Design the pin on which one end of a hydraulic leg tilts in its clevis. Measure from the middle of the joint along the pin.

- Clevis: two ears with 20 mm holes, inner faces at ±18.1 mm and outer faces at ±31 mm.
- Leg eye: two needle bearings without inner rings, each 16 mm long, 1 mm apart about the middle. They run straight on the pin.
- Load: 20.1 kN push and 10.3 kN pull, within 30° of square to the clevis's own axis as the leg rocks.
- An M5 set screw in one ear, at -24.5 mm, comes along the clevis's axis. Its tip may stop 9 mm from the pin's centre.
- The bearings are greased through the pin from an M6 nipple at the other end.
- The pin must come out with the joint in place. Thirty-six a year.

Needles rolling on the pin need a hard, true surface, while the bending load asks for a tough core. So the pin is turned from 16MnCr5, case-hardened and ground where the needles run.

It is 19.98 mm across and 62 mm long, flush with the far ear. A 26 x 5 mm head stops it against the near ear and gives a grip to draw it by. Push bends its middle with 10.05 kN x 16 mm = 161 N m, or 207 MPa with the grease bore taken out.

The M6 thread for the nipple leads into a 5 mm bore that ends just past the middle. There a 3 mm cross hole opens between the two bearings, so grease reaches both.

A flat, 6 mm wide and 9 mm from the centre, takes the set screw's tip. It holds the pin both endways and against turning. The cross hole is on the same side as the flat, so it stays within 30° of square to the load, where bending stress is low.

The part in CadQuery (millimetres):

```python
"""Joint pin. z = 0 is under the head, on the near ear's outer face; the middle of the joint is at z = -31."""

import cadquery as cq

M6_D, M6_CORE = 6, 5
NIPPLE_STUD = 5.5  # grease nipple DIN 71412 A, M6

FORK_T = 62
PIN_HOLE, PIN_HEAD_D, PIN_HEAD_T, PIN_L = 20, 26, 5, FORK_T
PIN_D = PIN_HOLE - 0.02
SET_SCREW_Y = -24.5
PIN_FLAT, PIN_FLAT_W, PIN_FLAT_Z = 9, 6, SET_SCREW_Y - FORK_T / 2  # takes the set screw's tip, and keeps the grease hole square to the load
PIN_GREASE_D = 3  # comes out between the two rows of needles
PIN_OUTSIDE = [(0, -PIN_L), (PIN_D - 2, -PIN_L), (PIN_D, 1 - PIN_L), (PIN_D, 0), (PIN_HEAD_D, 0), (PIN_HEAD_D, PIN_HEAD_T - 1),
               (PIN_HEAD_D - 2, PIN_HEAD_T), (0, PIN_HEAD_T)]

pin = (
    cq.Workplane("XZ")
    .polyline([(d / 2, z) for d, z in PIN_OUTSIDE])
    .close()
    .revolve(360, (0, 0, 0), (0, 1, 0))
)

flat = cq.Workplane("XY").box(PIN_D, PIN_D, PIN_FLAT_W).translate((PIN_FLAT + PIN_D / 2, 0, PIN_FLAT_Z))
pin = pin.cut(flat)

pin = (
    pin.faces(">Z")
    .workplane(origin=(0, 0, PIN_HEAD_T))
    .cboreHole(M6_CORE, M6_D, NIPPLE_STUD + 1.5, PIN_HEAD_T + PIN_L / 2 + 2)
)

grease_hole = cq.Workplane("YZ", origin=(0, 0, -PIN_L / 2)).circle(PIN_GREASE_D / 2).extrude(PIN_D / 2)
result = pin.cut(grease_hole)
```
